- In a dividing head, a lever turns the worm into its wheel. This part carries the adjustable stop that the lever returns to.
- Seat: the flat, machined rear face of the iron housing.
- Stop: an M6 hexagon screw, 30 mm long under the head, with a 3 mm lock nut. Both are 10 mm across flats.
- The screw lies parallel to the housing face. Its tip meets the edge of a 14 mm thick lever that lies on the same face.
- With a new wheel, that edge rests 10 mm from the near side of this part. As wear is taken up it comes 5.3 mm nearer. The screw must also be able to advance 5 mm.
- A hand pushes the lever with up to 150 N at 60 mm from its pivot. The stop acts at 38 mm.
- Coolant and chips; set with hand tools.
- 400 a year.

The stop takes 150 x 60 / 38 = 237 N, so a small block of S235 is enough. It is milled to 32 x 12 x 13 mm and blackened.

The M6 thread runs through the 12 mm width, two diameters of engagement. Of the screw's 30 mm, 10 mm reaches the lever and 12 mm sits in the block. The last 8 mm is too short for the 3 mm nut and the 5 mm of advance: up to three pitches under the head, 3 mm, lack full thread, and the nut can't run onto them. That leaves as little as 8 - 3 - 3 = 2 mm of advance, 3 mm short. The designer of the stop screw is therefore asked for M6 x 35 in its place; its last 13 mm holds the nut, the 5 mm and the 3 mm without full thread, with 2 mm to spare. The block takes it without a change. The model below has only the block. Drawn back 5.3 mm for wear, the tip still stands 4.7 mm out, with the thread fully engaged.

The thread's axis is 6.5 mm above the housing. That meets the lever close to its middle, and the nut, 11.5 mm over its corners, still clears the housing by 0.7 mm.

The push tips the block with only 237 N x 6.5 mm = 1.5 Nm. Two M5 screws hold it, one each side of the stop screw. Their 5.5 mm holes are 20 mm apart, which leaves 4.2 mm of metal beside the M6 thread.

CAD program (build123d, mm):

```python
"""Stop block."""

from math import cos, radians, sin, tan
from typing import NamedTuple
from build123d import *

CUT = Mode.SUBTRACT
PITCH = {3: 0.5, 4: 0.7, 5: 0.8, 6: 1, 8: 1.25, 10: 1.5, 12: 1.75, 16: 2}  # ISO metric coarse
DRILL_POINT = 140


class Holes(NamedTuple):
    """Like holes: each place lies on the face, its z pointing out."""
    places: list
    d: float
    depth: float
    kind: str = "drill"  # or ream, tap, flat
    counterbore: tuple = ()
    countersink: float = 0
    fine: float = 0  # pitch, if not coarse

    @property
    def pilot(self):
        """Diameter and depth of the drilled hole."""
        if self.kind == "tap":
            pitch = self.fine or PITCH[self.d]
            return round(self.d - pitch, 1), self.depth + 3 * pitch
        return (self.d - 0.2, self.depth + 1) if self.kind == "ream" else (self.d, self.depth)


def polar(r, angle):
    return r * cos(radians(angle)), r * sin(radians(angle))


def circle_of(n, r, z, start=0, down=False):
    return [Pos(*polar(r, start + 360 * k / n), z) * Rot(180 * down, 0, 0) for k in range(n)]


STOP_BLOCK = (32, 12, 13)
STOP_BLOCK_PITCH = 20
STOP_BLOCK_HOLES = Holes(circle_of(2, STOP_BLOCK_PITCH / 2, STOP_BLOCK[2]), 5.5, STOP_BLOCK[2])
MESH_TAP = Holes([Pos(0, STOP_BLOCK[1] / 2, STOP_BLOCK[2] / 2) * Rot(-90, 0, 0)], 6, STOP_BLOCK[1] + 2, "tap")


def turned(outside, inside=None, mode=Mode.ADD):
    """Revolves outlines (diameter, z, [radius of the arc that leads there]) about z."""
    inside = inside or [(0, outside[0][1]), (0, outside[-1][1])]
    points = [*outside, *inside[::-1], outside[0]]
    with BuildSketch(Plane.XZ, mode=Mode.PRIVATE) as section:
        with BuildLine():
            for (d0, z0, *_), (d1, z1, *arc) in zip(points, points[1:]):
                if (d0, z0) != (d1, z1):
                    (RadiusArc if arc else Line)((d0 / 2, z0), (d1 / 2, z1), *arc)
        make_face()
    revolve(section.sketch.faces(), Axis.Z, mode=mode)


def round_piece(outside, inside=None):
    with BuildPart() as piece:
        turned(outside, inside)
    return piece.part


def drill(*groups, angle=DRILL_POINT):
    tools = []
    for holes in groups:
        d, depth = holes.pilot
        point = 0 if holes.kind == "flat" else d / 2 / tan(radians(angle / 2))
        outline = [(0, -depth - point), (d, -depth), (d, -holes.depth), (holes.d, -holes.depth)]
        if holes.counterbore:
            outline += [(holes.d, -holes.counterbore[1]), (holes.counterbore[0], -holes.counterbore[1])]
        if holes.countersink:
            outline += [(holes.d, (holes.d - holes.countersink) / 2), (holes.countersink, 0)]
        tool = round_piece([*outline, (outline[-1][0], 0.1)])
        tools += [place * tool for place in holes.places]
    add(tools, mode=CUT, clean=False)


with BuildPart() as block:
    Box(*STOP_BLOCK, align=(Align.CENTER, Align.CENTER, Align.MIN))
    fillet(block.edges().filter_by(Axis.Z), 2)
    drill(STOP_BLOCK_HOLES, MESH_TAP)

result = block.part
```
